Behind this door a pallet-wrapping robot has its charging socket, so it comes off and goes back every day, by hand and without tools. It fills an opening about 310 mm long, 100 mm high at its front end and 165 mm at its rear, and seats on the flat face of a plastic cover. The moulding below and behind it stands 67 mm off that face, and the door shouldn't stand out beyond that. Under the middle of the door the moulding has a dent for fingers, 84 mm long at its mouth, with its floor 38 mm off the face. Two steel bolt heads, 5.6 mm proud of the face and 190 mm apart, are there to hold it. It will be dropped on concrete now and then. 500 a year.

Daily handling and drops ask for something light that gives. A shell of 3 mm ABS does, and at 500 a year vacuum forming is the process, with a single cut round the rim afterwards.

The door is a shallow tray with its mouth towards the cover. Its outline is 298 mm long before the corners are rounded and follows the opening's taper, with some 4 to 8 mm left round it at the seat for warped covers. That is too tight for fingers: they take the door at the dent below it, where its front stands 19 mm further out than the dent's floor. The flat front stands 57 mm off the seat, 10 mm inside the moulding below and behind it, so a low trolley meets that first.

The sides lean in by about 3 degrees to leave the form, and a sloped, rounded edge leads into the front. The rim is cut 1.5 mm short of the seat, so that the door bears on whatever holds it at the two bolt heads and doesn't rock on an uneven edge. A trimmed forming varies by about 0.5 mm, which leaves 1 mm for a warped cover; a rim only 0.2 mm short could touch first and keep the door off the bolt heads. The inside is plain and flat, which suits posts glued on for magnets.

The part in CadQuery (millimetres):

```python
"""Left door. It lies flat: x runs to the rear from the robot's rear axle, y up from the floor, and z outward from the cover's face."""

import cadquery as cq

UP = cq.Vector(0, 0, 1)


def inset(corners, distance):
    """Corners moved to the left of their path (inward, if it runs anticlockwise)."""
    out = []
    for k, corner in enumerate(corners):
        here = cq.Vector(*corner)
        before = (here - cq.Vector(*corners[k - 1])).normalized()
        after = (cq.Vector(*corners[(k + 1) % len(corners)]) - here).normalized()
        point = here + UP.cross(before + after) * (distance / (1 + before.dot(after)))
        out.append((point.x, point.y))
    return out


def blended(corners, blends, closed):
    """Control points of a line through corners: straight between them and rounded over each one's blend."""
    count, line = len(corners), []
    for k, corner in enumerate(corners):
        if not closed and k in (0, count - 1):
            line += [corner] if k == 0 else [(line[-1] + corner) * 0.5, corner]
            continue
        ends = []
        for other in (k - 1, (k + 1) % count):
            way = corners[other] - corner
            ends.append(corner + way * min(blends[k] / way.Length, 0.42))
        line += [(line[-1] + ends[0]) * 0.5, ends[0]] if line else [ends[0]]
        line += [corner, ends[1]]
    if closed:
        line += [(line[-1] + line[0]) * 0.5, line[0]]
    return line


def sculpted(net, along, up, wall=0):
    """Control points, in rings, of a smooth skin over a net of corners; along and up are the blends of its columns and rows.
    With wall, the skin of the room inside it."""
    rows = [blended([cq.Vector(*p) for p in row], along, True) for row in net]
    grid = [list(row) for row in zip(*[blended(list(column), up, False) for column in zip(*rows)])]
    high, wide = len(grid) - 1, len(grid[0]) - 1
    if wall:
        cell = {
            (i, j): (grid[i + 1][j + 1] - grid[i][j]).cross(grid[i][j + 1] - grid[i + 1][j]).normalized()
            for i in range(high)
            for j in range(wide)
        }
        for i in range(high + 1):
            for j in range(wide + 1):
                near = [cell[a, b % wide] for a in (i - 1, i) for b in (j - 1, j) if 0 <= a < high]
                way = sum(near, cq.Vector()).normalized()
                if i == 0:  # the border stays in its plane
                    way = (way - UP * way.dot(UP)).normalized()
                grid[i][j] = grid[i][j] + way * (wall * len(near) / sum(way.dot(n) for n in near))
    return grid


def ring(row):
    """A closed wire of parabolas over a ring of control points."""
    return cq.Wire.assembleEdges([cq.Edge.makeBezier(row[k:k + 3]) for k in range(0, len(row) - 1, 2)])


def skin(grid, steps=8):
    """The faces over rings of control points, lofted band by band, without the flat ends."""
    faces = []
    for i in range(0, len(grid) - 1, 2):
        sections = []
        for n in range(steps + 1):
            t = n / steps
            row = [
                a * (1 - t) ** 2 + b * (2 * t * (1 - t)) + c * t ** 2
                for a, b, c in zip(*grid[i:i + 3])
            ]
            sections.append(ring(row))
        band = cq.Solid.makeLoft(sections)
        faces += [face for face in band.Faces() if face.geomType() != "PLANE"]
    return faces


COVER_WALL = 4  # formed ABS
RAIL_OUT = 280  # from the robot's middle to the back of the plastic cover
COVER_SEAT = RAIL_OUT + COVER_WALL
DOOR_OUT, DOOR_WALL, RIM_PLAY = 341, 3, 1.5  # the cut rim stays off the cover's face, though the cut varies by 0.5 and the cover may be warped
DOOR_LINE = [(-194, 326), (56, 330), (95, 365), (102, 462), (70, 484), (-180, 416)]
DOOR_NET = [[(x, y, out - COVER_SEAT) for x, y in inset(DOOR_LINE, inward)] for inward, out in ((-1, 276), (2, 329), (11, DOOR_OUT), (26, DOOR_OUT))]
DOOR_BLENDS = (12, 26, 26, 16, 16, 28), (0, 6, 6, 0)


def door_skin(wall=0):
    """Control points of the door's skin, from its rim to the edge of its flat front, with the cover's face on z = 0."""
    grid = sculpted(DOOR_NET, *DOOR_BLENDS, wall)[:9]  # the front is flat from the ninth ring inward
    for j, (low, top) in enumerate(zip(grid[0], grid[2])):
        grid[0][j] = low + (top - low) * ((RIM_PLAY - low.z) / (top.z - low.z))
        grid[1][j] = (grid[0][j] + top) * 0.5
    return grid


outside, inside = door_skin(), door_skin(DOOR_WALL)

faces = skin(outside) + skin(inside)
faces += [cq.Face.makeFromWires(ring(grid[-1])) for grid in (outside, inside)]  # front and its back
faces.append(cq.Face.makeFromWires(ring(outside[0]), [ring(inside[0])]))  # rim

door = cq.Solid.makeSolid(cq.Shell.makeShell(faces))

result = cq.Workplane(obj=door)
```
